The belt drive on the outside of a robot's wrist must be closed against dust and splashes (IP54), and opened now and then for belt service. From the first pulley's axis on the cast cheek, x toward the second: the cheek is outlined by radii of 68 about x = 0 and 60 about x = 150, joined by tangents. M4 threads lie at (−62, 0), (−12, ±61), (150, ±54) and (204, 0). A foam gasket between is to be squeezed from 1.5 to 1 mm. Screw heads on both pulley axes stand 37.5 mm off the cheek. The yearly number is 1,200, and the arm moves fast, so weight counts.

At 1,200 a year a mould pays for itself in a shape like this, and ABS keeps it light. The cover is a 3 mm shell, 41 high, that follows the cheek 0.5 mm inside its edge. With the gasket its ceiling lies 39 mm off the cheek, 1.5 above the screw heads.

Each screw stands in a notch that is open to the top and the side, with walls of 2.4 mm. Short M4 screws then clamp a 4 mm foot instead of reaching through the full height, and the mould needs no slides. The sides lean 3° for release, and the crown is rounded by 10 mm.

ABS creeps under a screw, and the gasket would slowly lose its squeeze. So every foot has a 5.9 mm hole for a pressed-in 6 mm steel bush that stands on the casting. Its 8 mm head, 0.8 thick, holds the foot down, and below the head it is 5 mm long: 4 for the foot and 1 for the gasket. The bush takes the screw's force and sets the gasket to 1 mm.

CAD program (CadQuery, mm):

```python
"""Belt cover."""

import math
import cadquery as cq

BELT_SPAN = 150
CHEEK_R = 68
HEEL_R = 60
COVER_WALL, COVER_FOOT, NOTCH_R = 3, 4, 4.4
COVER_LIMITER = 6
LIMITER_GRIP = 0.1
BELT_COVER_HIGH = 41
LEAN, EDGE = 3, 10

# direction of the common tangents' normals, seen from either circle's centre
SPREAD = math.degrees(math.acos((CHEEK_R - HEEL_R) / BELT_SPAN))


def polar(radius, degrees, about=(0, 0)):
    return about[0] + radius * math.cos(math.radians(degrees)), about[1] + radius * math.sin(math.radians(degrees))


CHEEK_SPOTS = [(6 - CHEEK_R, 0), (-12, 61), (-12, -61), (BELT_SPAN, HEEL_R - 6), (BELT_SPAN, 6 - HEEL_R), (BELT_SPAN + HEEL_R - 6, 0)]
# the shortest way from each screw to the rim, in degrees
CHEEK_WAYS = [180, math.degrees(math.atan2(61, -12)), math.degrees(math.atan2(-61, -12)), SPREAD, -SPREAD, 0]


def cheek(inset=0):
    """Two circles and their common tangents; the first lies about the plane's origin."""
    radius, tip, tip_radius = CHEEK_R - inset, (BELT_SPAN, 0), HEEL_R - inset
    return (
        cq.Workplane("XY")
        .moveTo(*polar(radius, SPREAD))
        .threePointArc(polar(radius, 180), polar(radius, -SPREAD))
        .lineTo(*polar(tip_radius, -SPREAD, tip))
        .threePointArc(polar(tip_radius, 0, tip), polar(tip_radius, SPREAD, tip))
        .close()
    )


def cover_body(wall=0):
    """A cover's outside, or with a wall the room in it; each screw stands in a notch that is open to the side."""
    body = (
        cheek(0.5 + wall)
        .extrude(BELT_COVER_HIGH - wall, taper=LEAN)
        .faces(">Z")
        .edges()
        .fillet(EDGE - wall)
    )
    # A slot from each screw of a cover out through its rim.
    wide = 2 * NOTCH_R + 1.5 * wall
    z = 0 if wall else COVER_FOOT
    for spot, way in zip(CHEEK_SPOTS, CHEEK_WAYS):
        plane = cq.Plane(origin=(*spot, z), xDir=(*polar(1, way), 0), normal=(0, 0, 1))
        notch = cq.Workplane(plane).center(10, 0).slot2D(20 + wide, wide).extrude(BELT_COVER_HIGH, taper=-2)
        body = body.cut(notch)
    return body


cover_holes = (
    cq.Workplane("XY")
    .pushPoints(CHEEK_SPOTS)
    .circle((COVER_LIMITER - LIMITER_GRIP) / 2)
    .extrude(COVER_FOOT)
)

result = cover_body().cut(cover_body(COVER_WALL)).cut(cover_holes)
```
